- One of two side plates of a rocking bogie, which shares load between two wheel axles inside a robot's track.
- Datum: the bogie's pivot; x forward, z up, mm.
- Pivot tube, 34 outside, at 0, 0. Axle tubes, 28 outside, at x ±100, z −33. All three pass through both plates.
- The plates stand 24.6 apart, inside a frame 55 wide.
- Travel: about 15° each way. It ends against the lower edges of two fixed plates, 4.8 thick, at x ±42, z 31.
- Guide horns on the track pass below; their tips are 44.6 below the axles' centres.
- Load: 3,300 N on one bogie when the loaded robot balances on its middle, half to each plate.
- Mud, water, grit. 400 a year.

Balanced on its middle, the robot puts 1,650 N on each plate, so 825 N acts at each axle, 100 mm from the pivot: 83 N m. I cut the plate from 6.35 mm S235 by laser and weld it to the three tubes, whose holes have 0.2 mm of play.

At the pivot the plate is 83 mm deep, and most of that lies below the hole. Even without counting the tube, bending there comes to about 27 MPa.

The top edge does a second job. It is flat at 19 mm above the pivot, out to 48 mm each side, with 6 mm corners. At about 15° of tilt it meets the fixed plates, so the bogie needs no separate stops. A 24 mm radius keeps metal above the pivot hole.

The ends are rounded to 26 mm about the axles and joined by a straight lower edge. That leaves 18.6 mm over the track's horns.

CAD program (FreeCAD, mm):

```python
"""Bogie plate, drawn flat about its pivot: the sketch's y is the brief's z (up), and the thickness is extruded across the robot."""

import math
import FreeCAD as App
import Part
from FreeCAD import Vector

THICK = 6.35
SEAM = 0.2  # gap at a welded seam, and play of a part in a cut hole
WHEEL_Z, WHEEL_PITCH = 110, 200
SLEEVE_D = 28
PIVOT_Z = 143
EYE_R = 22
BOSS_D = 34
BOGIE_TOP, BOGIE_FLAT, BOGIE_EYE = 162, 48, 26


def on_circle(r, degrees):
    return Vector(r * math.cos(math.radians(degrees)), r * math.sin(math.radians(degrees)), 0)


def link(*eyes):
    """A lever's outline round its eyes (x, y, radius), given anticlockwise."""
    lines, tangents = [], []
    for a, b in zip(eyes, eyes[1:] + eyes[:1]):
        turn = math.degrees(math.atan2(b[1] - a[1], b[0] - a[0]) - math.acos((a[2] - b[2]) / math.dist(a[:2], b[:2])))
        tangents.append(turn)
        lines.append(Part.LineSegment(*(Vector(e[0], e[1], 0) + on_circle(e[2], turn) for e in (a, b))).toShape())
    edges = []
    for eye, start, end, line in zip(eyes, tangents[-1:] + tangents, tangents, lines):
        arc = Part.Arc(*(Vector(eye[0], eye[1], 0) + on_circle(eye[2], start + (end - start) % 360 * s) for s in (0, 0.5, 1)))
        edges += [arc.toShape(), line]
    return Part.Face(Part.Wire(edges))


x, z, shoulder = WHEEL_PITCH / 2, WHEEL_Z - PIVOT_Z, BOGIE_TOP - PIVOT_Z - 6
eyes = [(x, z, BOGIE_EYE), (BOGIE_FLAT, shoulder, 6), (-BOGIE_FLAT, shoulder, 6), (-x, z, BOGIE_EYE)]
plate = link(*eyes).extrude(Vector(0, 0, THICK))
plate = plate.fuse(Part.makeCylinder(EYE_R + 2, THICK)).removeSplitter()
plate = plate.cut(Part.makeCylinder((BOSS_D + SEAM) / 2, THICK))
for side in (x, -x):
    plate = plate.cut(Part.makeCylinder((SLEEVE_D + SEAM) / 2, THICK, Vector(side, z, 0)))

result = plate
Part.show(result)
```
